A small gearhead in a robot's wrist drives a belt, and this piece stands it on the floor. Datum: the gearhead's axis and its mounting face.
- Gearhead: 41 mm square, 24 mm pilot 4 mm long, four M4 threads on a 46 mm circle at 45°
- Floor: 41 mm below the axis, with two M4 threads 50.5 mm apart, 5 mm behind the face
- Belt pulley: starts 11 mm behind the face, 38 mm in diameter
- The gearhead must shift 0.5 mm each way, sideways, to tension the belt
- Torque: 3 N m, 5 N m at peak, on a pitch radius of 17.2 mm
- Room: a wall 31 mm to one side, a lid 31 mm above
- 200 a year

At peak the belt's tight run pulls 5 / 0.0172 = 290 N, at most 58 mm above the floor. Over feet 50.5 mm apart that lifts one screw with about 335 N, which M4 holds easily. So the mount is a plain upright with two feet, milled from 10 mm 6061 plate and anodised.

Ten millimetres is also what the pulley allows: 1 mm stays free. The gearhead's screw heads therefore sink into 4.5 mm counterbores. The 24 mm bore is a close fit on the pilot.

The foot holes are 5 mm for M4 screws, which gives the 0.5 mm of travel each way. At mid-travel a screw head's edge is only 0.25 mm from the 43 mm wide upright, so a 3 mm deep notch above each foot makes room for it.

Toward the wall the travel limits the feet. They are 60 mm wide over all, and 30 + 0.5 = 30.5 mm keeps 0.5 mm free at full travel. Feet 61 mm wide would leave no gap there, so any error in size would take travel from the belt.

The model, in build123d:

```python
"""Gear mount."""

import math
from functools import cache
from build123d import *

def polar(r, angle):
    return r * math.cos(math.radians(angle)), r * math.sin(math.radians(angle))


def bolt_circle(d, count, start=0, about=(0, 0)):
    return [(about[0] + x, about[1] + y) for x, y in (polar(d / 2, start + 360 * k / count) for k in range(count))]


def pair(x, y):
    return [(x, y), (-x, y)]


CLEARANCE = {2: 2.4, 3: 3.4, 4: 4.5, 5: 5.5, 6: 6.6, 8: 9}
COUNTERBORE = {3: 6.5, 4: 8, 5: 10, 6: 11}
LEAD_IN = 0.5
SMALL_FLANGE_HOLES = bolt_circle(46, 4, 45)
WRIST_FOOT_T = 11
WRIST_WALL = 6
FLIP_Z = 58
WRIST_FLOOR = WRIST_FOOT_T + WRIST_WALL
GEAR_PILOT = 24
MOUNT_T, MOUNT_W, MOUNT_FOOT_W, MOUNT_FOOT_T, MOUNT_PITCH = 10, 43, 60, 10, 50.5  # the feet stay 0.5 clear of the wall at full belt travel


def facing(point, normal, x=None):
    return Plane(point, x_dir=x, z_dir=normal).location


def on_top(points, z=0):
    return [Pos(x, y, z) for x, y in points]


def beneath(points, z=0):
    return [Pos(x, y, z) * Rot(180, 0, 0) for x, y in points]


def panel(x0, x1, y0, y1, radius=0, mode=Mode.ADD):
    """A rectangle between its edges, in the open sketch."""
    with Locations(((x0 + x1) / 2, (y0 + y1) / 2)):
        RectangleRounded(x1 - x0, y1 - y0, radius, mode=mode) if radius else Rectangle(x1 - x0, y1 - y0, mode=mode)


def hole(places, *steps):
    """Cuts a hole through (diameter, depth) steps at each place."""
    outline = [(0, 0, 0.3), (steps[0][0] / 2, 0, 0.3), *[(d / 2, 0, -depth) for d, depth in steps]]
    if steps[-1][0]:
        outline.append((0, 0, -steps[-1][1]))
    with Locations(*places):
        add(Solid.revolve(Face(Wire.make_polygon(outline)), 360, Axis.Z), mode=Mode.SUBTRACT)


def drilled(places, d, depth):
    hole(places, (d, 0), (d, depth))


def counterbored(places, m, depth):
    hole(places, (COUNTERBORE[m], 0), (COUNTERBORE[m], m + 0.5), (CLEARANCE[m], m + 0.5), (CLEARANCE[m], depth))


def seat(places, d, depth):
    """An H7 bore with its lead-in."""
    hole(places, (d + 2 * LEAD_IN, 0), (d, LEAD_IN), (d, depth))


@cache
def make_gear_mount():
    floor = WRIST_FLOOR - FLIP_Z
    with BuildPart() as mount:
        with BuildSketch():
            panel(-MOUNT_W / 2, MOUNT_W / 2, floor, MOUNT_W / 2 + 1)
            panel(-MOUNT_FOOT_W / 2, MOUNT_FOOT_W / 2, floor, floor + MOUNT_FOOT_T)
            with Locations(*pair(MOUNT_W / 2 + 2, floor + MOUNT_FOOT_T + 3)):
                RectangleRounded(10, 6, 2, mode=Mode.SUBTRACT)  # room for the screws' heads
        extrude(amount=MOUNT_T)
        seat(beneath([(0, 0)]), GEAR_PILOT, MOUNT_T)
        counterbored(on_top(SMALL_FLANGE_HOLES, MOUNT_T), 4, MOUNT_T)
        drilled([facing((x, floor + MOUNT_FOOT_T, MOUNT_T / 2), (0, 1, 0)) for x, _ in pair(MOUNT_PITCH / 2, 0)], 5, MOUNT_FOOT_T)  # 0.5 each way to tension the belt
    return mount.part


result = make_gear_mount()
```
